A driverless truck charges by driving up to a station, whose sprung contacts press on two plates in its side. This is one of the plates. The middle of its pocket is the datum.

- The pocket is in an acetal block, 132.6 × 38.6 mm and 4 mm deep, with 4.3 mm corners.
- Three M8 countersunk screws hold the plate, at the middle and 46 mm either side along its length. One end screw also leads the current to the cable, through a sleeve behind the plate.
- Current is 80 A for up to 3 hours.
- The station's contact slides across the face several times a day and must not catch on anything.
- The plate must stand proud of the block.
- The air is dusty, and contact resistance must stay low for years.
- 600 a year.

Copper keeps the plate cool. Over its whole length it has about 8 microohms, so 80 A makes only 0.05 W in it. The current therefore doesn't set the thickness; the screws do. An M8 countersink runs 4.5 mm deep into a 9 mm hole, and in a 5 mm plate it would leave an edge of only 0.5 mm. At 8 mm, 3.5 mm of straight hole remain under each head.

The plate also stands 4 mm out of its pocket, so the station's contact meets copper before it can touch the block. With the screw heads in their countersinks, nothing on the face stands out for the contact to catch on. The plate's own ends would, if they were left square: they would be steps 4 mm above the block, and the contact could catch on one as the truck drives up. Each end therefore has a ramp milled into its face, 4 mm deep and 10 mm long. It starts level with the block and ends 1 mm short of the end screw's countersink.

The outline is 132 × 38 mm with 4 mm corners, 0.3 mm smaller than the pocket all round. It is laser-cut, drilled and countersunk, and the ramps are milled. It is then tumbled to take off the edges and nickel-plated against tarnish.

The part in OpenSCAD (millimetres):

```openscad
// Charging plate.

$fn = 96;

charge_plate = [132, 38, 8];
charge_holes = [-46, 0, 46];
charge_ramp = [10, 4];  // length and depth: leads the station's contact up from the block
corner_r = 4;
screw = 8;
clear = 9;  // clearance hole for the screw
eps = 0.01;

w = charge_plate[0];
h = charge_plate[1];
t = charge_plate[2];

module blank() {
    linear_extrude(t)
        offset(r = corner_r)
            square([w - 2 * corner_r, h - 2 * corner_r], center = true);
}

// Seat for an ISO 10642 head, its mouth at the origin.
module countersink(d) {
    translate([0, 0, -0.62 * d])
        cylinder(h = 0.62 * d + eps, r1 = d / 2, r2 = 1.12 * d + eps);
}

module ramp(side) {
    run = charge_ramp[0];
    deep = charge_ramp[1];
    // the cutter runs on past the face and the end
    rotate([90, 0, 0])
        linear_extrude(2 * h, center = true)
            polygon([
                [side * (w / 2 - 2 * run), t + deep],
                [side * (w / 2 + run), t - 2 * deep],
                [side * (w / 2 + run), t + deep]
            ]);
}

difference() {
    blank();
    for (u = charge_holes) {
        translate([u, 0, -1])
            cylinder(h = t + 2, d = clear);
        translate([u, 0, t])
            countersink(screw);
    }
    for (side = [-1, 1])
        ramp(side);
}
```
